This wall closes the rear of a coin chest and carries its hinged lid. It is 370 mm long and 112 mm high outside.

Datum: outer face, top edge, mid-length. Two brass butt hinges are centred 115 mm either side of the middle. Each lower leaf is 50 mm long, reaches 12 mm in from the outer face and is 3 mm thick, with 3 mm corner radii at its inner edge. Three 2.5 x 12 countersunk screws a leaf, 17 mm apart, sit 7.5 mm in. The lid's frame must close flat on the top edge. A push on the open lid pulls each screw with about 122 N.

The 4 mm floor has its top 94 mm down and its edge 10.5 mm in. The end walls' ends are mitred at 45° for the outer 5 mm, then square, 5 mm behind your outer face; their inner faces are 170 mm from the middle. Trays begin 17.5 mm in, with a 1 mm lining before them. 200 a year, heated rooms.

The lid can only close flat if the leaves are sunk to their full thickness, so two recesses are routed 3 mm deep into the top edge. They are open at the outer face and have 0.3 mm of room round the leaf. They reach 12.3 mm in, and a 15 mm wall keeps a 2.7 mm lip that hides them from inside.

I use mahogany with the grain along the length, so the screws go in across the grain. The pilots are 1.75 mm and run 12 mm down from the top edge, which leaves 9 mm of screw in wood under the leaf. The hold against 122 N is to be tested.

The ends are mitred through the outer 5 mm and then step back to 15 mm from the corner, so the end walls lock in behind and no end grain shows. The floor's groove is 4.2 mm high and 5 mm deep. The top outer edge is chamfered 0.6 mm, and the wall is varnished.

The model, in CadQuery:

```python
"""Back wall. z = 0 is the bottom edge; the brief's datum, the top edge, is at z = HEIGHT."""

import cadquery as cq

LENGTH = 370
HEIGHT = 112
WALL, MITRE = 15, 5  # corners are mitred outside and rebated inside
EASE = 0.6  # chamfer on both sides of the lid's seam
FIT = 0.3  # room round the hinge leaves
FLOOR_Z = 14
GROOVE_W = 4.2
GROOVE_DEPTH = 5
HINGE_X, HINGE_L, LEAF_W, LEAF_T, LEAF_R = 115, 50, 12, 3, 3  # stop butt hinges, five knuckles, three screws a leaf
HINGE_PITCH = 17
SCREW_L = 12
PILOT = 1.75
LEAF_HOLES = [-HINGE_PITCH, 0, HINGE_PITCH]
HINGE_HOLES = [side * HINGE_X + x for side in (-1, 1) for x in LEAF_HOLES]


def hinge_recesses(height):
    """The room for the brass plates under the given height, with the pilots of their screws."""
    top = cq.Workplane("XY", origin=(0, 0, height))
    room = (
        top.pushPoints([(-HINGE_X, 0), (HINGE_X, 0)])
        .rect(HINGE_L + 2 * FIT, 2 * LEAF_W + 2 * FIT)
        .extrude(-LEAF_T)
        .edges("|Z")
        .fillet(LEAF_R + FIT)
    )
    pilots = top.pushPoints([(x, WALL / 2) for x in HINGE_HOLES]).circle(PILOT / 2).extrude(-SCREW_L)
    return room.union(pilots)


def wall(length, rebate):
    """Outer face at y = 0. Behind the mitre, each end steps back to `rebate` from the corner."""
    half = [(length / 2, 0), (length / 2 - MITRE, MITRE), (length / 2 - rebate, MITRE), (length / 2 - rebate, WALL)]
    groove = (
        cq.Workplane("XY")
        .box(length, 2 * GROOVE_DEPTH, GROOVE_W, centered=(True, True, False))
        .translate((0, WALL, FLOOR_Z))
    )
    return (
        cq.Workplane("XY")
        .polyline(half + [(-x, y) for x, y in reversed(half)])
        .close()
        .extrude(HEIGHT)
        .cut(groove)
        .faces("<Y")
        .edges(">Z")
        .chamfer(EASE)
    )


result = wall(LENGTH, WALL).cut(hinge_recesses(HEIGHT))
```
